- Carries lettering on the front of a camera head's dark upright fork, which hangs under an arena roof.
- Room: a flat strip on the fork plate, 25 mm wide between its outer edge and a recess in which a clamp slides. It must not reach into that recess.
- Free length 224 mm, between two sunk screw heads.
- One more sunk head lies under the strip, 102 mm from the lower end and 6.5 mm from the outer edge; it is 0.2 mm below the surface.
- The head swings about, and nothing may come loose over people.
- 20 a year, lettering to each customer's wish.

The strip sets the width: 24 mm leaves half a millimetre on either side, so the label stays out of the clamp's recess. A length of 180 mm gives a long line of lettering and keeps clear of the screws at both ends.

It is 0.8 mm aluminium 5052, cut by laser, which suits small runs with changing text. Pale anodising stands out against the dark fork. The corners are rounded by 2 mm, so they don't lift or scratch.

It has no holes. Glue over the whole back, some 4,300 mm², holds a plate of about 9 g, and there are no small screws to fall. The drawback is the sunk screw underneath: whoever needs it must peel the label off and fit a new one.

CAD program (build123d, mm):

```python
"""Fork label."""

from build123d import *

X, Y, Z = Vector(1, 0, 0), Vector(0, 1, 0), Vector(0, 0, 1)


def pm(half, middle=0):
    return (middle - half, middle + half)


def block(x, y, z, r=0, along=Z, mode=Mode.ADD):
    """A box between the given limits; its edges along one axis are rounded by r."""
    middle = Vector(sum(x), sum(y), sum(z)) / 2
    dx, dy, dz = (abs(b - a) for a, b in (x, y, z))
    across, w, h, deep = (X, dx, dy, dz) if along == Z else (X, dx, dz, dy) if along == Y else (Y, dy, dz, dx)
    with BuildSketch(Plane(origin=middle - along * deep / 2, x_dir=across, z_dir=along)) as outline:
        RectangleRounded(w, h, r) if r else Rectangle(w, h)
    extrude(outline.sketch, amount=deep, dir=along, mode=mode)


length = 180
width = 24

with BuildPart() as label:
    block(pm(length / 2), pm(width / 2), (0, 0.8), 2)

result = label.part
```
